When the bonnet of an air regulator is screwed down on its rubber diaphragm, the rubber must not be dragged round with it; this part goes between them. The diaphragm is 30.6 mm across and 1 mm thick, with a rim bead 1 mm wide that stands another 1 mm up, and both web and bead are to be squeezed by 15%. Its moving fold reaches out to 25.6 mm diameter and must stay free. The bonnet's flat foot covers 26.2 to 30.6 mm, and the threaded bore around everything is 30.9 mm. Air pressure under the diaphragm reaches 10 bar. 4,000 are needed a year.

The bonnet has to slide on this ring while the ring stays still on the rubber, so I choose acetal for its low friction. A small plain ring is quickly turned and parted off from rod.

The section is a step. The lower part, 26 to 28.4 mm across, presses on the web inside the bead, with 0.1 mm to spare, so the bead hooks behind it and can't creep inward. It is 0.85 mm high, the bead's own 1 mm less 15%, so the flange above presses web and bead equally. The flange runs out to 30.6 mm, and the whole ring is 2 mm high. Its 26 mm bore stays outside the fold.

The part in CadQuery (millimetres):

```python
"""Slip ring. The bonnet turns on it, and not on the rubber; z = 0 bears on the diaphragm, inside its bead."""

import cadquery as cq

DECK_D = 26
DIAPHRAGM_T = 1.0
DIAPHRAGM_D = 30.6
BEAD_W = 1
SLIP_RING_H = 2
SQUEEZED_T = 0.85 * DIAPHRAGM_T

r, bore, lip = DIAPHRAGM_D / 2, DECK_D / 2, DIAPHRAGM_D / 2 - BEAD_W - 0.1

result = (
    cq.Workplane("XZ")
    .polyline([(bore, 0), (lip, 0), (lip, SQUEEZED_T), (r, SQUEEZED_T), (r, SLIP_RING_H), (bore, SLIP_RING_H)])
    .close()
    .revolve(360, (0, 0, 0), (0, 1, 0))
)
```
